- Job: swing a toy robot's arm from a linkage inside the body, yet let a child turn the arm on it in steps of at most 20°.
- Datum: the outer face of the shoulder's collar, on the shoulder's axis. Inward is negative.
- Collar: fixed, ABS, bore 14.6 mm, inner end at −5.2 mm. The lever turns in it, 25° each way, once a second.
- Arm's hub: a stem about 11 mm across passes through from inside. Behind it is a flange of 8.6 mm radius, from −7.15 to −10.15 mm, with two sprung round nubs. They reach 9.24 mm from the axis when free.
- Linkage: a fork with a 3.2 mm gap, centred 11 mm off the axis at −17 mm. Just past the ball's centre the gap flares toward the lever, by 0.45 mm a side. The fork pushes fore and aft and also tilts against the lever, by up to 7°.
- Loads: 4 N m of bending from a hand; 50 mN m of turning.
- Greased, indoors. 200,000 a year.

Three sliding contacts meet in this piece: collar, hub and fork. Acetal serves all of them, and injection moulding forms the notches at no extra step.

A sleeve 14.4 mm across runs in the collar. Its 11.2 mm bore takes the hub's stem, which leaves a 1.6 mm wall that is backed on both sides when the hand is loaded.

Behind the collar the sleeve widens into a cup of 22.4 mm. Inside it are 24 V notches, so the arm clicks every 15°. Their crests are at 8.8 mm radius, so a nub has to spring in by 0.44 mm to pass. The notches run all the way round with no stop, so a hand that only turns the arm puts no more than the detent's torque into the linkage.

A stem carries a 3 mm ball into the fork. A ball keeps its 0.2 mm of play while the two parts tilt against each other, which a flat pin would not. The stem is as thick as the ball, so that it draws straight from the mould; the fork's flare leaves it room to tilt.

The part in build123d (millimetres):

```python
"""Shoulder lever."""

from math import cos, radians, sin, tan
from build123d import *

FINE_DRAFT = 0.6
RUN = 0.2
COLLAR_L = 5.2
SLEEVE_D = 14.4
HUB_D = 11
LEVER_R, LEVER_BALL_D, LEVER_BALL_Z = 11, 3, -17
CUP_D, CUP_Z, NOTCHES, NOTCH_R = 22.4, (-10.6, -7), 24, (8.8, 9.25)  # V notches all round, with flanks of 21 degrees: crests, bottoms


def rad(angle):
    return cos(radians(angle)), sin(radians(angle))


def turned(points):
    """A solid of revolution about z through (radius, z) points."""
    return Solid.revolve(Face(Wire.make_polygon([(0, r, z) for r, z in points])), 360, Axis.Z)


def post(at, root, tip, d, draft=FINE_DRAFT):
    """A round post or core pin along z, d across at its tip and wider toward its root."""
    d_root = d + 2 * abs(tip - root) * tan(radians(draft))
    return Pos(*at[:2]) * turned([(0, root), (d_root / 2, root), (d / 2, tip), (0, tip)])


CUP_BACK = -COLLAR_L - 0.15

(rim, floor), bore = CUP_Z, (HUB_D + RUN) / 2
with BuildPart() as lever:
    add(turned([(bore, 0), (SLEEVE_D / 2 - 0.35, 0), (SLEEVE_D / 2 - 0.05, -0.3), (SLEEVE_D / 2, CUP_BACK), (CUP_D / 2, CUP_BACK), (CUP_D / 2 - 0.06, rim),
                (bore + 1, rim), (bore + 1, floor), (bore + 0.07, floor)]))
    add([post((LEVER_R, 0), CUP_BACK, rim, LEVER_BALL_D + 1), post((LEVER_R, 0), rim, LEVER_BALL_Z, LEVER_BALL_D)])
    with Locations((LEVER_R, 0, LEVER_BALL_Z)):
        Sphere(LEVER_BALL_D / 2 - 0.01)
    with BuildSketch(Plane.XY.offset(floor)):
        Polygon(*[Vector(*rad(180 * k / NOTCHES)) * NOTCH_R[1 - k % 2] for k in range(2 * NOTCHES)], align=None)
    extrude(amount=rim - floor, mode=Mode.SUBTRACT)

result = lever.part
```
